A brush in the screw feeder swings to and fro over the rail and sweeps off screws that lie badly. This arm swings it, driven by a pin on a turning wheel.

Seen from the front, the wheel's axis is 32 mm left of the brush shaft's axis and 38 below it. The pin is 3 across, circles at 13 mm radius and reaches 1.9 past the shaft's shoulder. The wheel's back is 2.6 behind that shoulder, and the head of its axle, 6.8 across, only 0.95. The shaft ends in a tenon, 6 round with two flats 4.8 apart and 1.5 long, with an M3 thread in its end. In the middle of the swing the brush hangs straight down and the flats are level.

Sweeping takes about 1 N. If the brush jams, the motor turns the wheel with up to 0.6 N m. It runs at 30 turns a minute, with no oil. We build 400 feeders a year.

The wheel's axis is √(32² + 38²) = 49.7 mm from the shaft, so the pin comes as near as 36.7 and as far as 62.7. A straight slot 3.2 wide takes it, with 0.6 mm to spare at each end. The swing is 15 degrees each way.

The arm is flat, so it is laser cut from 1.9 mm steel sheet, tumbled and zinc plated. The sheet is 0.4 thicker than the tenon is long, so a screw and washer clamp the arm against the shoulder and not the tenon's end.

The hole is a plain 6.2 round and ignores the tenon's flats, so that only the screw's clamping turns the brush and the arm slips in a jam.

The arm is 10 wide, leaving 3.4 mm beside the slot. A hole with flats couldn't slip. In a jam with the pin at its farthest, the pin would push with 0.6 N m / 13 mm = 46 N, and 46 N × 62.7 mm gives 2.9 N m at the hole, or about 120 MPa.

Nearer the ends of the swing the pin runs almost along the slot and would wedge the arm aside. A quarter turn from its farthest it is 51.4 mm from the shaft and would push with 0.6 N m × 51.4 mm / (13 mm)² = 182 N. That is 9.4 N m, or about 390 MPa, and would bend the arm, as mild steel sheet yields at about 200. At the very end of the swing the pin runs wholly along the slot, and there even a weak motor could wedge the arm hard.

With the round hole, the clamping sets the limit. Tightened to 0.5 N m, with thread locker, the M3 screw clamps with about 0.5 N m / (0.2 × 3 mm) = 830 N. In a jam the washer turns with the arm, and the locker is there to keep the screw from turning too. With friction of 0.2 at the shoulder and under the screw's head, 3.5 and 2.2 mm from the axis, the arm slips at 830 N × 0.2 × 5.7 mm = 0.95 N m, or about 40 MPa. Sweeping takes less than 0.1 N m. The brush must be set straight by hand, with the arm at mid-swing, as the screw is tightened, and again after a jam.

The part in FreeCAD (millimetres):

```python
"""Brush lever. The crank pin runs in its slot.

The Z axis is the brush shaft's axis and runs to the rear, with the shaft's shoulder at Z = 10.9. X runs right and Y down.
SCOOP_AT is the wheel's axis; its height and BRUSH_Z count from the feeder's underside.
"""

import math
import FreeCAD as App
import Part
from FreeCAD import Vector

THICK = 1.9
PUSH_PIN = (3, 10)
SCOOP_AT = (-32, 74)
CRANK_R = 13
BRUSH_Z = 112
LEVER_Y = 9
LEVER_TENON = (6, 4.8)
LEVER_ANGLE = math.degrees(math.atan2(SCOOP_AT[1] - BRUSH_Z, SCOOP_AT[0]))
LEVER_REACH = math.hypot(SCOOP_AT[0], SCOOP_AT[1] - BRUSH_Z)


def slot(x1, x2, width):
    """A slot along X, THICK high, with its end arcs centred at x1 and x2."""
    r = width / 2
    z = LEVER_Y
    edges = [
        Part.LineSegment(Vector(x1, -r, z), Vector(x2, -r, z)).toShape(),
        Part.Arc(Vector(x2, -r, z), Vector(x2 + r, 0, z), Vector(x2, r, z)).toShape(),
        Part.LineSegment(Vector(x2, r, z), Vector(x1, r, z)).toShape(),
        Part.Arc(Vector(x1, r, z), Vector(x1 - r, 0, z), Vector(x1, -r, z)).toShape(),
    ]
    return Part.Face(Part.Wire(edges)).extrude(Vector(0, 0, THICK))


lever = slot(0, LEVER_REACH + CRANK_R, 10)
half_travel = (2 * CRANK_R + 1) / 2
lever = lever.cut(slot(LEVER_REACH - half_travel, LEVER_REACH + half_travel, PUSH_PIN[0] + 0.2))
lever = lever.rotated(Vector(0, 0, 0), Vector(0, 0, 1), -LEVER_ANGLE)

# Round, without the tenon's flats, so that the arm slips in a jam
hole = Part.makeCylinder(LEVER_TENON[0] / 2 + 0.1, THICK, Vector(0, 0, LEVER_Y))

result = lever.cut(hole)
Part.show(result)
```
